- Lets red digits show through an instrument's front panel and keeps dust and fingers out.
- Panel: painted aluminium, 3 mm thick, with an opening of 81 x 19 mm and corner radii of 1.5. Outside, the surface should run on flat, so that a cloth doesn't catch.
- The board with the digits stands 12 mm behind the panel's back face.
- Measured from the opening's centre, the panel's back is free for 53 mm to each side, 14.5 up and 20 down.
- Fixings may not show in front. It is wiped by hand, with alcohol.
- 100 a year; no mould.

Red acrylic sheet filters the light, so unlit digits fade into the background, and it mills cleanly without a mould.

The window is a step. The front part, 80.5 x 18.5 mm, fills the opening with 0.25 mm of play all round and stands 3 mm high, level with the panel's face. Its corners have the opening's radius of 1.5 mm. Behind it a flange of 84 x 25 x 2 mm bears on the panel's back. It overlaps the opening by 1.5 mm at the ends and 3 mm above and below, about 560 mm² for glue, and a push from the front loads only that joint.

The flange leaves 10 mm to the board for the digits, and 2 mm to the limit above.

Alcohol can craze acrylic, so the wiping has to be tested.

CAD program (FreeCAD, mm):

```python
"""Long window."""

import FreeCAD as App
import Part
from FreeCAD import Vector

PANEL_T = 3
LONG_WINDOW = 81
WINDOW_H = 19
WINDOW_R = 1.5
WINDOW_PLAY = 0.25
WINDOW_RIM, WINDOW_RIM_T = (1.5, 3), 2  # glue flange
width = LONG_WINDOW


def rounded_plate(length, height, thickness, radius, z):
    """Plate centred on the Z axis, its underside at z, with rounded corners."""
    plate = Part.makeBox(length, height, thickness, Vector(-length / 2, -height / 2, z))
    corners = [e for e in plate.Edges if e.BoundBox.ZLength > thickness / 2]
    return plate.makeFillet(radius, corners)


rim = rounded_plate(width + 2 * WINDOW_RIM[0], WINDOW_H + 2 * WINDOW_RIM[1],
                    WINDOW_RIM_T, WINDOW_R, -WINDOW_RIM_T)
window = rounded_plate(width - 2 * WINDOW_PLAY, WINDOW_H - 2 * WINDOW_PLAY,
                       PANEL_T, WINDOW_R, 0)

result = rim.fuse(window).removeSplitter()
Part.show(result)
```
